This rear housing carries a mains supply's boards on a cabinet rail. Datum: middle of the back; X right, Y up, Z forward, in mm.

- Rail TH35, centred at Y 0.5: 34.7 to 35.3 wide, lips 1 or 1.5 thick. The housing itself holds the upper lip.
- Sliding latch for the lower lip: 15.4 wide, flanges 18 wide at Z 3.8 to 6.2, stopping at Y -16.8. It travels 3 down. Its 18 N spring stands at Y -36.5.
- Cap, 40 x 90, meeting at Z 80; four side hooks 3.6 wide at Y ±24.5 catch at Z 74.3
- Main board 1.6 thick: left face X -14.4, Y ±42.1, back edge Z 5.8
- Front boards rest at Z 80, right edges X 17.5
- 100 N forward pull on the cap
- 8.5 W of heat, no fan, 50 °C cabinet; a 12 mm finger touches nothing live
- 200,000 a year

The housing has to hold a rail that varies, guide a latch and let 8.5 W out with rising air. I mould it in PC-ABS V0, which is flame retardant and insulates, so it needs no earth bond.

It is one deep box with the core drawn forward. Two halves would split the latch's T-slot, and any mismatch would enter a gap that is only 0.13 mm at the slot's inner end.

The fixed hook reaches 2.2 mm. The slot behind it narrows from about 2.2 to 1.2 mm, so a 1.5 mm lip wedges before the root. Half the pull bends the hook, on average 1.7 mm thick at its knee, to 50 x 1.9 / (40 x 1.7² / 6) = 5 MPa.

Fourteen slots 2.7 mm wide at each end leave over 8 cm² open beside the main board. Three spines tie the 1.5 mm bars between the slots, which cuts their free span from 32 mm to under 9. The board slides in along the first spine.

The part in CadQuery (millimetres):

```python
"""Body."""

from math import radians, sqrt, tan
import cadquery as cq

WIDTH = 40
HEIGHT = 90
BODY_DEPTH = 80
CORNER = 1.2
WALL, DRAFT, PLAY, RIB, LAND = 2, 0.55, 0.2, 1.5, 0.6
GROOVES, GROOVE_FIRST, GROOVE_PITCH, GROOVE_W, GROOVE_DEEP = 14, 11.5, 4.2, 2.7, 0.9
GROOVE_SHORT, GROOVE_ARC, GROOVE_APEX = 11.7, 150, 20  # the grooves end on an arc, its apex before the shortest
VENT_L, SPINE_XS, SPINE_SUNK = 32, (-2.5, 6.5), 1.5
WINDOW_W, WINDOW_H, WINDOW_Y, WINDOW_BACK = 4, 3, 24.5, 5.5
REBATE_WALL = 1.1
LIP_H = 2.5
ARM_W = 10
LEDGE_YS, LEDGE_X, LEDGE_W = (-37, -17, 17, 37), 16, 2.6
SPINE_L = BODY_DEPTH - WALL - LIP_H - 1
GUIDE_L = 22
GUIDE_H = 2.8
GUIDE_LEAD = 2.8
RAIL_Y, RECESS_W, RECESS_DEEP, RECESS_FLARE, SWELL_L, SWELL_H = 0.5, 35.6, 3.7, 0.5, 6, 0.4
RECESS_LOW, RECESS_TOP = RAIL_Y - RECESS_W / 2, RAIL_Y + RECESS_W / 2
HOOK_REACH, HOOK_TIP, HOOK_KNEE, HOOK_ROOT, HOOK_WEDGE = 2.2, 1.1, 1.8, 2.4, 0.3  # the hook thickens toward its root, where it wedges the lip
CHANNEL_W, CHANNEL_DEEP, CHANNEL_L = 19, 6.6, HEIGHT / 2 + RECESS_LOW + 0.5
CHANNEL_MOUTH, CHANNEL_LIP = 16.4, 3.4
STROKE = 3
BARB_Y = 9
BARB_L = 3
POST_W, POST_H, POST_TOP = 2, 4.6, 8.5
PCB = 1.6
PCB_PLAY = 0.3
MAIN_X = -14.4


def between(x0, x1, y0, y1, z=0):
    """A rectangle by its edges, at height z."""
    return cq.Workplane("XY", origin=(0, 0, z)).moveTo((x0 + x1) / 2, (y0 + y1) / 2).rect(abs(x1 - x0), abs(y1 - y0))


def rounded(width, height, radius):
    """A rectangle with rounded corners."""
    return cq.Workplane("XY").placeSketch(cq.Sketch().rect(width, height).vertices().fillet(radius))


def downward(z):
    """A sketch plane at height z that faces down and keeps Y."""
    return cq.Plane(origin=(0, 0, z), xDir=(-1, 0, 0), normal=(0, 0, -1))


def drafted(outline, height, plane):
    """The outline, drawn out from the plane with a mould's draft."""
    return cq.Workplane(obj=outline.extrude(height, taper=DRAFT).val().moved(cq.Location(plane)))


RIM = downward(BODY_DEPTH)
FOOT_FACE = cq.Plane(origin=(0, -HEIGHT / 2, 0), xDir=(-1, 0, 0), normal=(0, 1, 0))
SIDE_FACE = cq.Plane(origin=(-WIDTH / 2, 0, 0), xDir=(0, 1, 0), normal=(1, 0, 0))


def body_room():
    """The inside of the body, with the rebate for the cap's lip and hooks."""
    inside = rounded(WIDTH - 2 * WALL, HEIGHT - 2 * WALL, CORNER)
    # the back follows the rail recess
    recess = between(-WIDTH, WIDTH, RECESS_LOW - WALL, RECESS_TOP + WALL, WALL).extrude(RECESS_DEEP, taper=DRAFT)
    # and the latch channel
    channel = between(
        -CHANNEL_W / 2 - WALL, CHANNEL_W / 2 + WALL, -HEIGHT, CHANNEL_L - HEIGHT / 2 + WALL, WALL
    ).extrude(CHANNEL_DEEP, taper=DRAFT)
    rebate = rounded(WIDTH - 2 * REBATE_WALL, HEIGHT - 2 * REBATE_WALL, CORNER / 2)
    ways = (
        cq.Workplane("XY")
        .pushPoints([(0, -WINDOW_Y), (0, WINDOW_Y)])
        .rect(WIDTH - 2 * REBATE_WALL, ARM_W + 1)
    )
    return (
        drafted(inside, BODY_DEPTH - WALL, RIM)
        .cut(recess)
        .cut(channel)
        .union(drafted(rebate, LIP_H + PLAY, RIM))
        .union(drafted(ways, WINDOW_BACK + WINDOW_H + 1, RIM))
    )


def end_ribs():
    """At each end three spines tie the vent bars together. The main board slides in along the first, and a ramp on the guide beside it closes the slot."""
    left, right, inner = MAIN_X - PCB_PLAY / 2, MAIN_X + PCB + PCB_PLAY / 2, HEIGHT / 2 - WALL - GUIDE_H
    ribs = (
        between(REBATE_WALL - WIDTH / 2, left, inner - LAND, inner - LAND + RIB, WALL)
        .extrude(GUIDE_L, taper=DRAFT)
        .faces(">Z")
        .edges(">X")
        .chamfer(GUIDE_LEAD)
    )
    for x in (right, *[spine - LEDGE_W / 2 for spine in SPINE_XS]):
        ribs = ribs.union(between(x, x + LEDGE_W, inner, HEIGHT / 2 - LAND, WALL).extrude(SPINE_L, taper=DRAFT))
    return ribs.mirror("XZ", union=True)


levels = [GROOVE_FIRST + k * GROOVE_PITCH for k in range(GROOVES)]
lengths = [GROOVE_SHORT + GROOVE_ARC - sqrt(GROOVE_ARC**2 - (GROOVE_APEX + k * GROOVE_PITCH) ** 2) for k in range(GROOVES)]
vents, tip = [(0, s * HEIGHT / 2, z) for s in (1, -1) for z in levels], RECESS_TOP - HOOK_REACH

body = (
    cq.Workplane("XY")
    .box(WIDTH, HEIGHT, BODY_DEPTH, centered=(True, True, False))
    .edges("|Z")
    .fillet(CORNER)
    .faces("<Z")
    .edges()
    .fillet(CORNER / 2)
    .cut(body_room())
)

# ledges behind the front boards' right edges; the main board carries the left
for y in LEDGE_YS:
    ledge = between(LEDGE_X - 1, WIDTH / 2 - REBATE_WALL, y - LEDGE_W / 2, y + LEDGE_W / 2, WALL)
    body = body.union(ledge.extrude(BODY_DEPTH - WALL, taper=DRAFT))

# grooves in the sides
for s in (1, -1):
    grooves = cq.Workplane(cq.Plane(origin=(s * WIDTH / 2, 0, 0), xDir=(0, s, 0), normal=(s, 0, 0)))
    for z, upper, lower in zip(levels, lengths, lengths[::-1]):
        grooves = grooves.moveTo(HEIGHT / 2, z).slot2D(2 * upper, GROOVE_W)
        grooves = grooves.moveTo(-HEIGHT / 2, z).slot2D(2 * lower, GROOVE_W)
    body = body.cut(grooves.extrude(-GROOVE_DEEP))

# they run on over the ends as vents
body = (
    body.cut(cq.Workplane("XY").pushPoints(vents).box(WIDTH, 2 * GROOVE_DEEP, GROOVE_W))
    .cut(cq.Workplane("XY").pushPoints(vents).box(VENT_L, 3 * WALL, GROOVE_W))
    .union(end_ribs())
    .cut(cq.Workplane("XY").pushPoints(vents).box(VENT_L, 2 * SPINE_SUNK, GROOVE_W))
)

windows = [(0, s * WINDOW_Y, BODY_DEPTH - WINDOW_BACK - WINDOW_H / 2) for s in (1, -1)]
body = body.cut(cq.Workplane("XY").pushPoints(windows).box(WIDTH, WINDOW_W, WINDOW_H))

# rail recess; its floor swells toward the hook
recess = (
    cq.Workplane("YZ")
    .polyline([
        (RECESS_LOW - RECESS_FLARE, 0),
        (tip, 0),
        (tip, RECESS_DEEP - SWELL_H),
        (RECESS_TOP - SWELL_L, RECESS_DEEP),
        (RECESS_LOW, RECESS_DEEP),
    ])
    .close()
    .extrude(WIDTH, both=True)
)
body = body.cut(recess)

# behind the fixed hook; the sizes hold in the middle, where the draft leaves it tightest
slot = (
    cq.Workplane("XY")
    .polyline([
        (tip - PLAY, HOOK_TIP),
        (RECESS_TOP - HOOK_WEDGE, HOOK_KNEE),
        (RECESS_TOP, HOOK_ROOT),
        (RECESS_TOP, RECESS_DEEP - 0.1),
        (tip - PLAY, RECESS_DEEP - SWELL_H + 0.1),
    ])
    .close()
    .offset2D(WIDTH / 2 * tan(radians(DRAFT)), "intersection")
)
half = drafted(slot, WIDTH / 2, SIDE_FACE)
body = body.cut(half.mirror("YZ", union=True))

# T-slot for the latch
channel = (
    cq.Workplane("XY")
    .polyline([
        (-CHANNEL_MOUTH / 2, -1),
        (CHANNEL_MOUTH / 2, -1),
        (CHANNEL_MOUTH / 2, CHANNEL_LIP),
        (CHANNEL_W / 2, CHANNEL_LIP),
        (CHANNEL_W / 2, CHANNEL_DEEP),
        (-CHANNEL_W / 2, CHANNEL_DEEP),
        (-CHANNEL_W / 2, CHANNEL_LIP),
        (-CHANNEL_MOUTH / 2, CHANNEL_LIP),
    ])
    .close()
)
body = body.cut(drafted(channel, CHANNEL_L, FOOT_FACE))

# gaps in the lips for the latch's barbs
gaps = between(-CHANNEL_W / 2, CHANNEL_W / 2, BARB_Y - STROKE - HEIGHT / 2, BARB_Y + BARB_L + 1 - HEIGHT / 2)
body = body.cut(gaps.extrude(CHANNEL_LIP + 1, taper=DRAFT))

# the spring stands on it, and a screwdriver's tip pries against its foot
post = between(-POST_W / 2, POST_W / 2, -HEIGHT / 2, POST_TOP - HEIGHT / 2)
body = body.union(drafted(post, POST_H, downward(CHANNEL_DEEP)))

result = body
```
